The base carries a robot arm of 165 kg payload on a steel carriage plate and holds its first reducer. Heights are from the plate; x and y from the vertical axis, y forward.
- Plate: eight M20 holes at (±275, −275), (±238, −312), (±275, 325) and (±215, 330); 16 mm dowels at (280, −335) and (−140, 325).
- Reducer: stands at height 200, 356 mm across, with twelve M16 screws on a 152 mm radius that reach 30 mm below it. Its grease must stay out of the cables.
- Cable pipe: 130 mm flange at height 184, 95 mm pilot, 78 mm bore.
- Connector box, 516 × 199 mm, on the rear at y = −368; cables run from it to the pipe.
- Signal socket: M30 × 1.5 in the right wall at x = 199, y = −312, height 100. Battery case: on the right wall at x = 303, y = 0, height 115, with two M5 screws 168 mm apart. Earth bar: on the rear at x = −205, height 90, with two M6 screws 76 mm apart.
- Lifting: four M20 eyebolts at (±274, −125) and (±274, 220), for the whole robot of 1170 kg. Grease port of the reducer: M10 at the front, height 192.
- Stop pin at (186, −222): 60 mm thick up to height 100, tapering to 40 at 200, then straight to its top at 248. A crash pushes its top with 160 kN, and it must be free to bend above 100.
- Overturning moment: 21 kN m in service, and about 55 kN m for an instant if the shoulder hits its stop.
- 3,000 a year.

The base must hold a large moment, lead cables through its middle and survive a crash. A cored sand casting gives the hollow shape in one piece at 3,000 a year. I choose ductile iron because the stop pin levers on its seat with 160 kN, and grey iron could split there.

In a shoulder crash the moment pulls the hardest-loaded reducer screw with about 2 × 55 kN m / (12 × 0.152 m) = 60 kN. Under the reducer the metal is 51 mm thick, so the M16 threads end blind and no grease leaks down them into the cable room. Round the reducer the roof is 43 mm thick out to a radius of 254 mm, or 25 mm over the cables' way to the rear. Beyond that it is 20 to 22 mm thick, and the walls are 18 mm. A 40 mm foot spreads the M20 screws' load.

The pin's root sits in a 60 mm bore. Above it an oblong well, 100 mm deep, leaves the taper free to bend, and a drilled hole drains it. A bulkhead with a round cable window separates the connectors from the room under the pipe. Only seats, faces, holes and a few small channels are machined.

CAD program (CadQuery, mm):

```python
"""Base."""

import math
import cadquery as cq

X, Y, Z = cq.Vector(1, 0, 0), cq.Vector(0, 1, 0), cq.Vector(0, 0, 1)


def side(x, y=0, z=0):
    """A plane that looks to the robot's right."""
    return cq.Plane((x, y, z), Y, X)


def fore(y, x=0, z=0):
    """A plane that looks forward."""
    return cq.Plane((x, y, z), X, Y)


def level(z, x=0, y=0):
    """A plane that looks up."""
    return cq.Plane((x, y, z), X, Z)


def flip(plane):
    return cq.Plane(plane.origin, plane.xDir, plane.zDir * -1)


def polar(r, angle):
    return r * math.cos(math.radians(angle)), r * math.sin(math.radians(angle))


def ring(r, count, first=0):
    return tuple(polar(r, first + k * 360 / count) for k in range(count))


def moved(plane, x=0, y=0, z=0):
    return cq.Plane(plane.toWorldCoords((x, y, z)), plane.xDir, plane.zDir)


def radial(axis, r, angle):
    """A plane that looks away from an axis."""
    out = axis.toWorldCoords(polar(1, angle)) - axis.origin
    return cq.Plane(axis.origin + out * r, axis.zDir.cross(out), out)


def groups(r, count, step, first):
    """Three groups of screws, one on each post of a reducer's carrier."""
    return tuple(polar(r, first + 120 * g + (k - (count - 1) / 2) * step) for g in range(3) for k in range(count))


PITCH = {5: 0.8, 6: 1, 8: 1.25, 10: 1.5, 16: 2, 20: 2.5}
TAP_DRILL = {5: 4.2, 6: 5, 8: 6.8, 10: 8.5, 16: 14, 20: 17.5}
CLEARANCE = {5: 5.5, 6: 6.6, 8: 9, 10: 11, 16: 17.5, 20: 24}
DOWEL_LONG, DOWEL_PLAY = {6: 16, 8: 20, 16: 40}, 0.02
DRAFT = 1.2
STOCK = 3
LEAD_IN = 0.8
EASY = 0.2
GROOVE_DEEP = 1.5
GROOVE_WIDE = 2.6


def spun(points, plane):
    """The body of revolution of points (radius, z)."""
    body = cq.Workplane("XZ").polyline(points).close().revolve(360, (0, 0, 0), (0, 1, 0))
    return body.val().moved(plane.location)


def hole(plane, d, depth, wide=0, wide_depth=0):
    """Drilled down from its plane; a thread or a reamed fit widens its upper part."""
    r = d / 2
    mouth = [(r, -wide_depth), (wide / 2, -wide_depth), (wide / 2, 0.5)] if wide else [(r, 0.5)]
    return spun([(0, -depth - 0.6 * r), (r, -depth), *mouth, (0, 0.5)], plane)


def seat(plane, d, high, fit=False):
    """Round face or bore above its plane; a fit has a lead-in."""
    r = d / 2
    mouth = [(r, high - LEAD_IN), (r + LEAD_IN + 0.5, high + 0.5)] if fit else [(r, high)]
    return spun([(0, 0), (r, 0), *mouth, (0, mouth[-1][1])], plane)


def flat(plane, long, wide, high, corner=10):
    """Rectangular face or pocket above its plane."""
    outline = cq.Sketch().rect(long, wide).vertices().fillet(corner)
    return cq.Workplane(plane).placeSketch(outline).extrude(high).val()


def dowel_hole(plane, d, play=0):
    """Reamed for a pin that stands half on each side of a joint's face."""
    deep = DOWEL_LONG[d] / 2 + 2
    return hole(plane, d - (0.2 if d < 13 else 0.5), deep, d + play, deep - 0.5)


def sealed(face, d, deep):
    """A pilot bore with the groove for an O-ring at its mouth."""
    return [seat(moved(face, z=-GROOVE_DEEP), d + 2 * GROOVE_WIDE, GROOVE_DEEP + 0.5),
            seat(moved(face, z=-deep), d, deep - GROOVE_DEEP, True)]


class Screws:
    """A pattern of cap screws: their heads bear on the plane, and the thread begins grip below it."""

    def __init__(self, size, length, grip, plane, points):
        self.size = size
        self.length = length
        self.grip = grip
        self.plane = plane
        self.points = points

    def planes(self, down=0):
        return [moved(self.plane, *p, -down) for p in self.points]

    def clear(self):
        return [hole(p, CLEARANCE[self.size], self.grip + 1) for p in self.planes()]

    def tapped(self, through=0):
        thread = (through or self.length - self.grip) + 2 * PITCH[self.size]
        return [hole(p, TAP_DRILL[self.size], thread + 2 * PITCH[self.size], self.size, thread) for p in self.planes(self.grip)]

    def sunk(self, d, high):
        return [seat(p, d, high) for p in self.planes()]


FOOT_HALF, FOOT_FRONT, FOOT_HIGH, BASE_BACK, BASE_HIGH, BASE_WALL = 310, 362, 40, -368, 184, 18
BASE_BODY = ((288, -187, 20), (288, 237, 20), (250, 272, 20), (-250, 272, 20), (-288, 237, 20), (-288, -187, 20), (-250, -222, 20), (250, -222, 20))
TUNNEL_HALF, TUNNEL_HIGH, BASE_BOSS, BASE_TOP = 205, 200, 254, 205
FOOT_SCREWS = Screws(20, 65, 41, level(41), tuple((s * x, y) for s in (-1, 1) for x, y in ((275, -275), (238, -312), (275, 325), (215, 330))))
J1 = level(200)
CARRIER_R, CARRIER_POST = 178, 30
CARRIER_SCREWS = Screws(16, 130, 100, moved(J1, z=100), groups(152, 4, 14, CARRIER_POST))
PIPE_D = 90
PIPE_PILOT = 95
PIPE_FLANGE = 130
PIPE_FOOT = 184
PIPE_SCREWS = Screws(6, 20, 8, level(PIPE_FOOT + 8), ring(56, 4, 45))
BOX_HALF = 258
BOX_HIGH = 203
SPACER_STUDS = Screws(6, 10, 0, flip(fore(BASE_BACK)), tuple((x, z) for x in (-150, 150) for z in (17, 190)))
SIGNAL_INLET, SIGNAL_SOCKET_D = side(TUNNEL_HALF - 6, -312, 100), 30
EARTH_BAR = flip(fore(BASE_BACK, -205, 90))
EARTH_SCREWS = Screws(6, 20, 10, moved(EARTH_BAR, z=10), ((0, -38), (0, 38)))
BATTERY = side(303, 0, 115)
BATTERY_SCREWS = Screws(5, 12, 4, moved(BATTERY, z=4), ((-84, 0), (84, 0)))
BULKHEAD, BULKHEAD_THICK = flip(fore(-246, 0, 95)), 16  # it shuts the dry room of the connectors off from the drained room under the cable pipe
BASE_DOWELS = [level(0, *p) for p in ((280, -335), (-140, 325))]
STOP_R = 290
TOGGLE_AT = 130
STOP_SEAT = cq.Plane((*polar(STOP_R, TOGGLE_AT + 180), TUNNEL_HIGH), (*polar(1, TOGGLE_AT - 90), 0), Z)
STOP_PIN_ROOT = 60
WELL_R = 36
WELL_SPREAD = 18
WELL_DEEP = 100
WELL_WALL = 18
BASE_LIFTS = Screws(20, 30, 0, level(BASE_HIGH - 2), tuple((x, y) for x in (-274, 274) for y in (-125, 220)))
BASE_TOOLING = Screws(8, 30, 0, level(BASE_HIGH), tuple((x, y) for x in (-276, 276) for y in (-70, 150)))
WINDOW_D = 84
WINDOW_SCREWS = Screws(6, 16, 6, moved(BULKHEAD, z=6), ring(55, 4, 45))
J1_DRAIN = fore(245, 0, 192)
MASTERING = radial(level(194), BASE_BOSS + 4, 75)


def belt(circles, inset, z):
    """The outline at height z that runs anticlockwise round circles (x, y, r) of one radius."""
    centres = [cq.Vector(x, y, z) for x, y, _ in circles]
    r = circles[0][2] - inset
    if len(centres) == 1:
        return cq.Wire.makeCircle(r, centres[0], Z)
    normals = [math.degrees(math.atan2((q - p).y, (q - p).x)) - 90 for p, q in zip(centres, centres[1:] + centres[:1])]
    corners = []
    for p, come, go in zip(centres, normals[-1:] + normals, normals):
        swing = (go - come) % 360
        corners.append([p + cq.Vector(*polar(r, come + swing * f)) for f in (0, 0.5, 1)])
    edges = []
    for (a, m, b), (following, _, _) in zip(corners, corners[1:] + corners[:1]):
        edges += [cq.Edge.makeThreePointArc(a, m, b), cq.Edge.makeLine(b, following)]
    return cq.Wire.assembleEdges(edges)


def oblong(x0, x1, y0, y1, r):
    return (x1 - r, y0 + r, r), (x1 - r, y1 - r, r), (x0 + r, y1 - r, r), (x0 + r, y0 + r, r)


def boss(circles, plane, end, edge=0, draft=DRAFT):
    """A cast body: its outline lies on the plane, and it tapers to its end, with rounded edges there."""
    outlines = [belt(circles, abs(h) * math.tan(math.radians(draft)), h) for h in sorted((0, end))]
    body = cq.Workplane(obj=cq.Solid.makeLoft(outlines, True))
    if edge:
        body = body.faces(">Z" if end > 0 else "<Z").edges().fillet(edge)
    return body.val().moved(plane.location)


def well_outline(wall=0):
    return [(x, 0, WELL_R + wall) for x in (-WELL_SPREAD, WELL_SPREAD)]


floor = level(-STOCK)
table = (
    cq.Workplane(obj=cq.Solid.makeCone(BASE_BOSS + 12, BASE_BOSS, BASE_TOP - BASE_HIGH + 10, cq.Vector(0, 0, BASE_HIGH - 10), Z))
    .faces(">Z").edges().fillet(8)
)
skin = (
    cq.Workplane(obj=boss(oblong(-FOOT_HALF, FOOT_HALF, BASE_BACK + 2, FOOT_FRONT, 30), floor, FOOT_HIGH + STOCK, edge=4))
    .union(boss(BASE_BODY, floor, BASE_HIGH + STOCK, edge=10))
    .union(boss(oblong(-TUNNEL_HALF, TUNNEL_HALF, BASE_BACK + 4, -120, 16), floor, TUNNEL_HIGH + STOCK, edge=8))
    .union(boss(oblong(-6 - BOX_HALF, BOX_HALF + 6, BASE_BACK - 5.8, BASE_BACK + 21, 6), floor, BASE_TOP + STOCK, edge=3, draft=1.05))
    .union(table)
    .union(boss(well_outline(WELL_WALL + 4), moved(STOP_SEAT, z=-TUNNEL_HIGH), TUNNEL_HIGH + 1, edge=6))
    .cut(boss(well_outline(), moved(STOP_SEAT, z=6), -6 - WELL_DEEP, edge=2, draft=1.5))
    .cut(boss(oblong(-16, 16, J1_DRAIN.origin.y, 290, 6), level(BASE_TOP + 1), BASE_HIGH - BASE_TOP))  # notch for the lower J1 grease port
)

room_floor, roof = level(-STOCK - 1), BASE_HIGH - 22
carrier_seat = (
    cq.Workplane(obj=cq.Solid.makeCone(CARRIER_R, CARRIER_R + 36, BASE_HIGH - roof + 13, cq.Vector(0, 0, roof - 13), Z))
    .faces("<Z").edges().fillet(10)
)
bulkhead = (
    cq.Workplane(moved(BULKHEAD, z=-BULKHEAD_THICK))
    .rect(2 * TUNNEL_HALF, 240)
    .circle(WINDOW_D / 2)
    .extrude(BULKHEAD_THICK)
)
room = (
    cq.Workplane(obj=boss(oblong(BASE_WALL + 2 - FOOT_HALF, FOOT_HALF - BASE_WALL - 2, -224, 274, 80), room_floor, roof + STOCK + 1, edge=12))
    .union(boss(oblong(BASE_WALL - TUNNEL_HALF, TUNNEL_HALF - BASE_WALL, BASE_BACK + 20, -150, 20), room_floor, TUNNEL_HIGH - 16, edge=10))
    .union(flat(flip(fore(BASE_BACK + 60, 0, 98)), 344, 140, 75, 20))
    .cut(carrier_seat)
    .cut(bulkhead)
    .cut(boss(well_outline(WELL_WALL + 4), STOP_SEAT, -TUNNEL_HIGH - 10))
)
for p in BASE_LIFTS.planes():
    room = room.cut(boss([(0, 0, 28)], p, -56, edge=8))
room = room.union(cq.Workplane(level(roof - 20)).circle(PIPE_D / 2).extrude(BASE_TOP + 5 - roof + 20))

stop_pin_core = (
    cq.Workplane(moved(STOP_SEAT, z=-TUNNEL_HIGH - 10))
    .circle(STOP_PIN_ROOT / 2 - STOCK)
    .extrude(TUNNEL_HIGH + 11 - WELL_DEEP)
)

cuts = [
    # mounting face
    flat(flip(level(0, 0, -5)), 2 * FOOT_HALF + 30, FOOT_FRONT - BASE_BACK + 40, 10),
    # drains
    *(flat(flip(level(6, FOOT_HALF - 10, y)), 60, 24, 8) for y in (-110, 150)),
    # grease channel
    flat(level(PIPE_FOOT + 2, 0, 111), 14, 116, J1.origin.z - PIPE_FOOT - 2, 6),
    # stop pin seat
    seat(flip(moved(STOP_SEAT, z=1 - WELL_DEEP)), STOP_PIN_ROOT, TUNNEL_HIGH - WELL_DEEP + 1, True),
    # eyebolt seats
    *BASE_LIFTS.sunk(42, 6),
    # J1 reducer seat
    seat(J1, 2 * CARRIER_R + EASY, BASE_TOP - J1.origin.z, True),
    seat(level(PIPE_FOOT), PIPE_FLANGE + 1, J1.origin.z - PIPE_FOOT, True),
    # pipe pilot
    *sealed(level(PIPE_FOOT), PIPE_PILOT, 6),
    # bolt seats
    *(seat(p, 42, 6) for p in FOOT_SCREWS.planes(3)),
    # box face
    flat(flip(fore(BASE_BACK, 0, BOX_HIGH / 2)), 2 * BOX_HALF + 30, BOX_HIGH + 30, 12),
    # battery pad
    flat(BATTERY, 190, 90, 8),
    # socket face
    seat(SIGNAL_INLET, 44, 6),
]

well_drain = hole(radial(moved(STOP_SEAT, z=6 - WELL_DEEP), WELL_R + WELL_WALL + 3, 270), 8, 30)
holes = [
    *FOOT_SCREWS.clear(),
    *CARRIER_SCREWS.tapped(),
    *PIPE_SCREWS.tapped(),
    *SPACER_STUDS.tapped(),
    *BATTERY_SCREWS.tapped(),
    hole(BATTERY, 14, 22),
    *EARTH_SCREWS.tapped(),
    *WINDOW_SCREWS.tapped(BULKHEAD_THICK),
    hole(SIGNAL_INLET, 28.5, 22, SIGNAL_SOCKET_D, 19),
    hole(moved(J1_DRAIN, z=4), TAP_DRILL[10], 80 + 4, 10, 22),
    dowel_hole(moved(MASTERING, z=1.5), 6),
    *BASE_LIFTS.tapped(),
    well_drain,
    dowel_hole(moved(J1, *polar(152, CARRIER_POST + 180)), 8),
    *(dowel_hole(flip(p), 16, DOWEL_PLAY) for p in BASE_DOWELS),
    *BASE_TOOLING.tapped(24),
]

piece = skin.cut(room).cut(stop_pin_core).val()
piece = piece.cut(*cuts).clean()
piece = piece.cut(*holes).clean()

result = cq.Workplane(obj=piece)
```
